The camera of our toy quadcopter needs a clear window that keeps fingers and dust off its lens. From outside it should pass for a large, bulging lens, yet leave the picture as it is.

Measure from the flat shoulder that it rests on. The shoulder lies in a round seat 8.7 mm across and 0.5 mm deep, around a clear opening of 7.2 mm. The camera's own lens ends 0.4 mm behind the shoulder. In front of the seat the bore widens to 15.1 mm, and the barrel's face is 1.2 mm ahead of the shoulder; the window may stand up to 1 mm proud of that. It is wiped with sleeves and used at 0 to 40 °C. Volume: 100,000 a year.

A bulging front on a flat back would act as a lens and shift the focus. I therefore hollow the back so that it spreads the light as much as the front gathers it. For a front radius of 14 mm, 1 mm of thickness and acrylic's index of 1.49, the back needs 14 − 1 x (1 − 1/1.49) = 13.67 mm.

Acrylic is clear and resists scratches from wiping better than polycarbonate. The window is injection moulded between a polished cavity and core, and gated on its edge, outside the picture. The gate belongs on the front half of that edge: the edge is 1.02 mm high and the seat 0.5 mm deep, so the trimmed stub stays ahead of the seat, whose narrow gap has no room for it.

It is 8.6 mm across, with 0.05 mm a side in the seat. The hollow ends at a radius of 3.6 mm, just at the clear opening, and a flat rim about 0.6 mm wide rests on the shoulder. Nothing in front holds the window, so the rim is glued down all round, which also keeps dust out. The glue is a UV-curing one, as superglue can fog the window. The top of the dome is 1.7 mm above the shoulder, or 0.5 mm proud of the barrel.

CAD program (FreeCAD, mm):

```python
"""Lens window. A dome without power: its hollow back, bends the light out as much as its front bends it in."""

import math
import FreeCAD as App
import Part
from FreeCAD import Vector

LENS_D = 8.6
WINDOW_R, WINDOW_T, WINDOW_INDEX = 14, 1, 1.49  # the dome's radius; its thickness and refractive index

apex, seat, rim, inner_r = 1.7, 3.6, LENS_D / 2, WINDOW_R - WINDOW_T * (1 - 1 / WINDOW_INDEX)
sag = lambda radius, r: radius - math.sqrt(radius ** 2 - r ** 2)
edge = Vector(rim, 0, apex - sag(WINDOW_R, rim))
hollow = Vector(seat, 0, apex - WINDOW_T - sag(inner_r, seat))
front, back = Vector(0, 0, apex), Vector(0, 0, apex - WINDOW_T)
front_mid = Vector(rim / 2, 0, apex - sag(WINDOW_R, rim / 2))
back_mid = Vector(seat / 2, 0, apex - WINDOW_T - sag(inner_r, seat / 2))

side = Part.makePolygon([hollow, Vector(seat + 0.1, 0, 0), Vector(rim, 0, 0), edge])
profile = Part.Wire(side.Edges + [
    Part.Arc(edge, front_mid, front).toShape(),
    Part.LineSegment(front, back).toShape(),
    Part.Arc(back, back_mid, hollow).toShape(),
])
window = Part.Face(profile).revolve(Vector(0, 0, 0), Vector(0, 0, 1), 360)

result = window
Part.show(result)
```
